- Long inner drive shaft of a robot's forearm: takes a motor's turning to a mitre gear in the wrist.
- Datum: the point where the mitre gears' axes cross; distances run backward.
- Gear: 8 mm bore, hub end at 21.5 mm, 3 mm cross pin at 17.5 mm. Its front face is about 9.6 mm from the datum.
- Bearings with 8 mm bore: at 21.5 to 26.5 mm (pressed on), and at 416.5 to 420 and 811.5 to 815 mm (slipped on and bonded).
- From 29 to 816 mm it turns inside a tube of 12 mm bore.
- Coupling: 8 mm bore from 818 to 831 mm, M4 set screw at 821.5 mm. The motor's shaft ends at 832 mm.
- 2,500 rpm; peak torque 1.6 N m, reversing. A 50:1 reducer follows.
- 60 a year.

Everything on this shaft has an 8 mm bore, so the questions are whirling, twist and fits.

Between bearings 395 mm apart, a solid 8 mm steel shaft whirls at (π/2) x 0.002 x 5,100/0.395² = 103 Hz, or 6,200 rpm, well above 2,500. It must be straight for that to hold, so it is bright 42CrMo4 bar with faced ends, ground true at the end.

Most of its length is 7.98 mm, so the two rear bearings slide to their places. The last 18 mm at the gear is 8.008 mm, a press fit for the front bearing.

At 1.6 N m the section at the 3 mm pin hole sees about 23 MPa before notch effects. The shaft winds up 2.3°, which the reducer turns into 0.05° at the tool.

A flat 0.6 mm deep takes the set screw. The shaft is 820.5 mm long and stops 2 mm short of the motor's.

CAD program (FreeCAD, mm):

```python
"""Flange shaft. The inner of the two shafts through the forearm.
It lies along z, with the gear's end up; the point where the mitre gears' axes cross is at z = 700."""

import FreeCAD as App
import Part
from FreeCAD import Vector

X = Vector(1, 0, 0)
FOREARM_LENGTH = 700
SEAT_GRIP = 0.008  # on the diameter of a pressed bearing's seat
SEAT_PLAY = 0.02  # on the diameter of a seat in which a bearing's ring or a dowel slides, or a ring is bonded
BEARINGS = {"688": (8, 16, 5, 10.6)}  # bore, outside, width, inner ring
BRACKET = {"x": -125}
FLANGE_SHAFT = {"seat": 8, "rear": -130, "flat": 7.4}
SMALL_MITRE = {"end": 21.5, "pin": 17.5}


def steps(start, *lengths):
    """A turned piece of cylinders: where it starts, then (diameter, where it ends) for each."""
    cylinders = []
    for d, end in lengths:
        cylinders.append(Part.makeCylinder(d / 2, end - start, Vector(0, 0, start)))
        start = end
    return cylinders[0].multiFuse(cylinders[1:]).removeSplitter()


PILOT_BEARING_X = FOREARM_LENGTH - SMALL_MITRE["end"] - BEARINGS["688"][2]
COUPLING_SCREW_X = BRACKET["x"] + 3.5
FLANGE_SHAFT_STEPS = [(FLANGE_SHAFT["seat"] - SEAT_PLAY, PILOT_BEARING_X - 1), (FLANGE_SHAFT["seat"] + SEAT_GRIP, FOREARM_LENGTH - 9.5)]

piece = steps(FLANGE_SHAFT["rear"], *FLANGE_SHAFT_STEPS)
ends = (FLANGE_SHAFT["rear"], FLANGE_SHAFT_STEPS[-1][1])
piece = piece.makeChamfer(0.4, [e for e in piece.Edges if any(abs(e.CenterOfMass.z - z) < 0.001 for z in ends)])

# flat for the set screw
flat = Part.makeBox(5, 10, 5, Vector(FLANGE_SHAFT["flat"] - FLANGE_SHAFT["seat"] / 2, -5, COUPLING_SCREW_X - 2.5))

# pin hole
pin = Part.makeCylinder(3 / 2, FLANGE_SHAFT["seat"] + 2, Vector(-FLANGE_SHAFT["seat"] / 2 - 1, 0, FOREARM_LENGTH - SMALL_MITRE["pin"]), X)

result = piece.cut(flat).cut(pin)
Part.show(result)
```
